Inside a robot's head, this piece carries the weight of a 3 kg touch display and a 0.12 kg computer board, while the head's face, behind a foam gasket, takes pushes on the glass. From the centre of the display's back, the display offers M4 threads on a 100 mm square and has a cable socket that starts 85 mm to one side; the steel floor lies 214 mm below, rises 1.5 degrees toward the rear, and has four M4 studs 90 mm apart across, in rows 38 and 64 mm behind. The board is 100 mm square with M3 holes on 90 x 90, the display must be adjustable by about a millimetre to sit square in the face, and 60 are built a year.

The display hangs on its back and the studs stand behind it, so an L of sheet joins them directly. I cut it from 3 mm 5052 aluminium and bend it. The upright is 126 wide, which spans the 100 mm pattern and stays 22 mm clear of the cable socket.

The weight is only about 31 N. What matters is that the tall upright doesn't shake, so its sides are bent back as 21.5 mm lips. The foot is 110 wide and 77 deep, covers both rows of studs, and is bent to the floor's 1.5 degrees.

For adjustment, the display's holes are 5.5 mm for M4 screws, and the foot has slots of 4.5 x 7.5 that run fore and aft. The gasket can then be seated first and the bracket tightened without strain. The computer goes on the same upright, below the display's screws, where four 4.2 mm holes take clinched standoffs.

The model, in CadQuery:

```python
"""Display bracket. Drawn in the head's frame: it stands on the neck plate and takes the weight of display and computer."""

import math
import cadquery as cq

WALL = 3
SEAM_Y = -18  # the upright plane through legs, body and arms
HEAD_TILT = 7
HEAD = cq.Location((0, -226, 967), (-HEAD_TILT, 0, 0))  # origin in the middle of the glass, y into the head
HEAD_H = 440
HEAD_SEAM = 28
HEAD_DRAFT = 1.5
CLEAR = {3: 3.4, 4: 4.5, 5: 5.5, 6: 6.6, 8: 9}  # clearance holes
CLINCH = {3: (4.2, 6.3, 1.5), 4: (5.4, 7.9, 2), 5: (6.4, 8.7, 2)}  # self-clinching nuts: hole, body, height
NECK_PLATE_T = 3
NECK_STUDS = (90, 26, -145)  # pitch in x, pitch in y, y of their middle
DISPLAY_BACK = 40
VESA = 100
SET_HOLE, SET_SLOT = 5.5, 7.5  # M4 holes and slots that leave room to set the display
MAST_W, MAST_T, MAST_TOP, MAST_FOOT, MAST_LIP = 126, 3, 62, 76, 20
BRAIN_Z = -125
BRAIN_HOLES = (90, 90)


def sin(a):
    return math.sin(math.radians(a))


def cos(a):
    return math.cos(math.radians(a))


def tan(a):
    return math.tan(math.radians(a))


FLOOR = HEAD * cq.Location((0, HEAD_SEAM, -HEAD_H / 2), (HEAD_DRAFT, 0, 0))  # underside of the head, z into it
NECK_SLOPE = HEAD_TILT - HEAD_DRAFT
_, floor_y, floor_z = FLOOR.toTuple()[0]
NECK_Z = floor_z - (SEAM_Y - floor_y) * tan(NECK_SLOPE)
NECK = cq.Location((0, 0, NECK_Z), (-NECK_SLOPE, 0, 0))  # the same plane, over the seam
BODY = cq.Location((0, SEAM_Y, 0))  # legs, body and arms are drawn about the seam


def wall_at(y):
    return (y - HEAD_SEAM) * tan(HEAD_DRAFT)


NECK_IN_HEAD = HEAD.inverse * BODY * NECK
MAST_SOLE = WALL + NECK_PLATE_T

# middle of the sheet where back and foot meet
y = DISPLAY_BACK + MAST_T / 2
z = -HEAD_H / 2 + wall_at(y) + (MAST_SOLE + MAST_T / 2) / cos(HEAD_DRAFT)

# back and foot, bent at one sheet thickness of radius
half = MAST_T / 2
corner = half * tan(HEAD_DRAFT) + half / cos(HEAD_DRAFT)
toe_y, toe_z = y + MAST_FOOT, z + MAST_FOOT * tan(HEAD_DRAFT)
dy, dz = half * sin(HEAD_DRAFT), half * cos(HEAD_DRAFT)
foot = (
    cq.Workplane("YZ")
    .polyline(
        [
            (y - half, MAST_TOP),
            (y - half, z - corner),
            (toe_y + dy, toe_z - dz),
            (toe_y - dy, toe_z + dz),
            (y + half, z + corner),
            (y + half, MAST_TOP),
        ]
    )
    .close()
    .extrude(MAST_W / 2 - 2 * MAST_T - 2, both=True)
    .edges("|X and <Z")
    .fillet(2 * MAST_T)
    .edges(cq.selectors.NearestToPointSelector((0, y + half, z + corner)))
    .fillet(MAST_T)
)

# back and side lips
lip_z = z + 24
lip_size = (MAST_LIP + half, MAST_TOP - lip_z)
inside = (
    cq.Workplane("XY", origin=(0, DISPLAY_BACK + MAST_T, lip_z))
    .box(MAST_W - 2 * MAST_T, *lip_size, centered=(True, False, False))
    .edges("|Z and <Y")
    .fillet(MAST_T)
)
lips = (
    cq.Workplane("XY", origin=(0, DISPLAY_BACK, lip_z))
    .box(MAST_W, *lip_size, centered=(True, False, False))
    .edges("|Z and <Y")
    .fillet(2 * MAST_T)
    .cut(inside)
)

slots = (
    cq.Workplane(cq.Plane(NECK_IN_HEAD * cq.Location((0, NECK_STUDS[2], MAST_SOLE - 1))))
    .rarray(*NECK_STUDS[:2], 2, 2)
    .slot2D(SET_SLOT, CLEAR[4], 90)
    .extrude(MAST_T + 2)
)

mast = (
    foot.union(lips)
    .faces("<Y")
    .workplane(origin=(0, DISPLAY_BACK, 0))
    .rarray(VESA, VESA, 2, 2)
    .hole(SET_HOLE)
    .faces("<Y")
    .workplane(origin=(0, DISPLAY_BACK, BRAIN_Z))
    .rarray(*BRAIN_HOLES, 2, 2)
    .hole(CLINCH[3][0])
    .cut(slots)
)

result = mast
```
